The rear cap of an outrunner motor links its magnet ring, shaft and propeller; 1,200 a year for a drone. Depths count aft from the arm, on the motor axis.

- Steel ring: 37.5 mm outside, 34.2 mm bore, rear end at depth 29.
- Fourteen magnets, each 20° wide and 1.3 mm thick, will be bonded in the ring from 12 to 27. They need even spacing.
- Stator: 31 mm across, ending at 27, its windings at 28.9. Cooling air comes through it and has to get out.
- Shaft: 5.03 mm seat, with a collar facing aft at 30.5.
- Propeller: 11.5 mm hub, seated at 35 and clamped by an M5 nut. It must not slip.

The cap passes 0.46 N m from ring to propeller at 19,000 rpm, and takes 16.5 N of thrust from the propeller to the collar.

Running true matters most at 19,000 rpm, so the cap is turned from 7075-T6 bar and its openings are milled afterwards. It is light and still strong in thin spokes.

Its spigot is 0.08 mm larger than the ring's bore and presses in. Ahead of it, fourteen milled pockets with 0.2° of play a side take the ends of the magnets, so nobody has to space them by eye.

Five spokes, 4 mm wide and 2 mm thick, leave large windows for the air. At the hub's 8 mm radius, 0.46 N m is 11.5 N per spoke, or about 8 MPa in bending. A 2 mm slot under the outer rim lets air out sideways too; the rim stands on five posts, each with a vee in its end. The inside face at 30.5 clears the windings by 1.6 mm.

Thrust goes straight through the solid hub onto the collar. Ten grooves, 0.3 mm deep, in the 12 mm seat bite into the propeller's hub.

The model, in build123d:

```python
"""Motor cap."""

import math
from build123d import *

UP = (Align.CENTER, Align.CENTER, Align.MIN)
STACK_AT = 12
STACK_L = 15
STACK_END = STACK_AT + STACK_L
BREAK = 0.3
BELL_D = 37.5
RING_END = 29
BELL_BORE = 34.2  # leaves a wall that carries the magnets' flux unsaturated
POLES = 14
MAGNET_ARC = 20
COMB_L, COMB_D, COMB_PLAY = 4, BELL_BORE - 0.1, 0.2  # teeth on the cap that space the magnets; their play a side, in degrees
CAP_ROOM_D, CAP_INSIDE = 31.8, 30.5
CAP_EDGE, RIM_AT, CAP_FACE, RIM_D = 29.6, 31.6, 32.5, 35  # the cap narrows from its edge to a rim, which stands on five posts
VENT_END_R, VENT_PATH_R, VENT_ARC = 6, 20.5, 24  # a slot under the rim from post to post: radius of its ends, and the arc that their centres lie on
VEE_ANGLE, VEE_DEPTH, VEE_FROM = 60, 2.4, 17.3  # a vee in the end of each post
RING_PRESS = 0.08
SPOKES, SPOKE_W, WINDOW_HUB_R, WINDOW_RIM_R, WINDOW_CORNER = 5, 4, 8, 15.7, 2.1
SEAT, SEAT_D, SEAT_ROOT_D = 35, 12, 14.5
GROOVES, GROOVE_W, GROOVE_DEPTH, GROOVE_FROM = 10, 1, 0.3, 3.6  # the serrated seat bites into the propeller's hub
SHAFT_D = 5


def turned(outline):
    """A round body from its (diameter, depth aft) corners."""
    with BuildPart() as body:
        with BuildSketch(Plane.XZ):
            Polygon(*[(d / 2, -depth) for d, depth in outline], align=None)
        revolve(axis=Axis.Z)
    return body.part


def cap_window():
    """One window between two spokes, the hub and the rim, about +x."""
    half = math.pi / SPOKES
    apex, far = SPOKE_W / 2 / math.sin(half), BELL_D / 2
    with BuildSketch() as window:
        Polygon((apex, 0), (apex + far * math.cos(half), -far * math.sin(half)), (apex + far * math.cos(half), far * math.sin(half)), align=None)
        Circle(WINDOW_RIM_R, mode=Mode.INTERSECT)
        Circle(WINDOW_HUB_R, mode=Mode.SUBTRACT)
        fillet(window.vertices().filter_by(lambda v: abs(v.Y) > 0.01), WINDOW_CORNER)
    return window.sketch


spigot, comb, c = BELL_BORE + RING_PRESS, STACK_END - COMB_L, BREAK
mouth = VEE_DEPTH * math.tan(math.radians(VEE_ANGLE / 2))
with BuildSketch() as vent:
    SlotArc(Edge.make_circle(VENT_PATH_R, start_angle=-VENT_ARC / 2, end_angle=VENT_ARC / 2), 2 * VENT_END_R)
with BuildPart() as vee:
    Cone(mouth, 0, VEE_DEPTH, align=UP)
    with BuildSketch(Plane.YZ):
        Polygon((-mouth, 0), (mouth, 0), (0, VEE_DEPTH), align=None)
    extrude(amount=BELL_D / 2 - VEE_FROM)
with BuildPart() as cap:
    add(turned([(CAP_ROOM_D, comb), (COMB_D - 2 * c, comb), (COMB_D, comb + c), (COMB_D, STACK_END), (spigot, STACK_END + c), (spigot, RING_END), (BELL_D, RING_END),
                (BELL_D, CAP_EDGE), (RIM_D, RIM_AT), (RIM_D, CAP_FACE - c), (RIM_D - 2 * c, CAP_FACE), (SEAT_ROOT_D, CAP_FACE), (SEAT_D, SEAT), (SHAFT_D, SEAT),
                (SHAFT_D, CAP_INSIDE + c), (SHAFT_D + 2 * c, CAP_INSIDE), (CAP_ROOM_D, CAP_INSIDE)]))
    with BuildSketch(Plane.XY.offset(-CAP_INSIDE)):
        with PolarLocations(0, SPOKES):
            add(cap_window())
    extrude(amount=CAP_INSIDE - SEAT, mode=Mode.SUBTRACT)
    with BuildSketch(Plane.XY.offset(-CAP_EDGE)):
        with PolarLocations(0, SPOKES):
            add(vent.sketch)
    extrude(amount=CAP_EDGE - RIM_AT, mode=Mode.SUBTRACT)
    with Locations((0, 0, -CAP_FACE)):
        with PolarLocations(VEE_FROM, SPOKES, 180 / SPOKES):
            add(vee.part, mode=Mode.SUBTRACT)
    with BuildSketch(Plane.XY.offset(-SEAT)):
        with PolarLocations(GROOVE_FROM + SEAT_D / 4, GROOVES):
            SlotCenterToCenter(SEAT_D / 2, GROOVE_W)
    extrude(amount=GROOVE_DEPTH, mode=Mode.SUBTRACT)
    with BuildSketch(Plane.XY.offset(-STACK_END)):  # a pocket for the end of each magnet
        with PolarLocations(0, POLES):
            Polygon(*[tuple(Vector(r, 0).rotate(Axis.Z, a))[:2] for r, a in ((BELL_D / 4, -COMB_PLAY), (BELL_D, -COMB_PLAY), (BELL_D, MAGNET_ARC + COMB_PLAY),
                                                                            (BELL_D / 4, MAGNET_ARC + COMB_PLAY))], align=None)
    extrude(amount=COMB_L, mode=Mode.SUBTRACT)

result = cap.part
```
